A 3.1 kg engine and generator set hangs under a plate, and the plate rests on four rubber mounts. Design the plate. Origin: the crank's axis, which is upright, on the plate's underside; X across the aircraft.

- Mounts: M4 threads at X ±78, Y ±45, tops 15 mm across.
- Engine: four posts, 11 mm across, with M5 threads at X ±42, Y ±42.
- The engine's fan draws air down through the plate. Its cover, 4 mm below, is perforated out to 77 mm diameter.
- Cradle rails stand at Y ±62.5. The set must be free to sway 8 mm before anything touches.
- The airframe begins at Z 20.

The set's centre of mass lies about 23 mm behind the crank's axis, in Y. At full thrust the set weighs 1.9 times its normal weight. Expect constant vibration. 400 a year, at low cost.

All the fixings lie in one plane, so this can be a flat plate, routed from phenolic laminate sheet with no tooling.

It is 176 mm long and 108 mm wide. The width comes from the rails: 62.5 − 54 leaves 8.5 mm for the sway. An 84 mm hole in the middle uncovers every perforation of the fan's cover. Cut-outs at both ends leave four arms, 25 mm wide, out to the mounts.

The two rear mounts carry the most, 3.1 × 9.81 × 1.9 × 68 / 90 / 2 = 22 N each, about 36 mm from the nearest engine screw. On a 25 x 3 mm arm that bends with about 21 MPa, low enough for laminate that vibrates all day, so 3 mm will do. All outline corners have 8 mm radii, so that no crack starts there. Holes are 4.5 mm for the mounts and 5.5 mm for the engine.

The model, in build123d:

```python
"""Carrier plate."""

from build123d import *

M4_CLEAR = 4.5
M5_CLEAR = 5.5
PLATE = 3
ENGINE_SCREW = 42
FAN_COVER_D = 96
CRADLE_X = 78
MOUNT_Y = 45
BLOCK_WIDTH = 18
MOUNTS = [(x, y) for x in (-CRADLE_X, CRADLE_X) for y in (-MOUNT_Y, MOUNT_Y)]
ENGINE_SCREWS = [(x, y) for x in (-ENGINE_SCREW, ENGINE_SCREW) for y in (-ENGINE_SCREW, ENGINE_SCREW)]

with BuildPart() as plate:
    with BuildSketch() as plan:
        Rectangle(2 * CRADLE_X + BLOCK_WIDTH + 2, 2 * MOUNT_Y + BLOCK_WIDTH)
        with GridLocations(2 * CRADLE_X + BLOCK_WIDTH, 0, 2, 1):
            Rectangle(44, 2 * MOUNT_Y - 32, mode=Mode.SUBTRACT)
        fillet(plan.vertices(), 8)
        Circle(FAN_COVER_D / 2 - 6, mode=Mode.SUBTRACT)
        with Locations(MOUNTS):
            Circle(M4_CLEAR / 2, mode=Mode.SUBTRACT)
        with Locations(ENGINE_SCREWS):
            Circle(M5_CLEAR / 2, mode=Mode.SUBTRACT)
    extrude(amount=PLATE)

result = plate.part
```
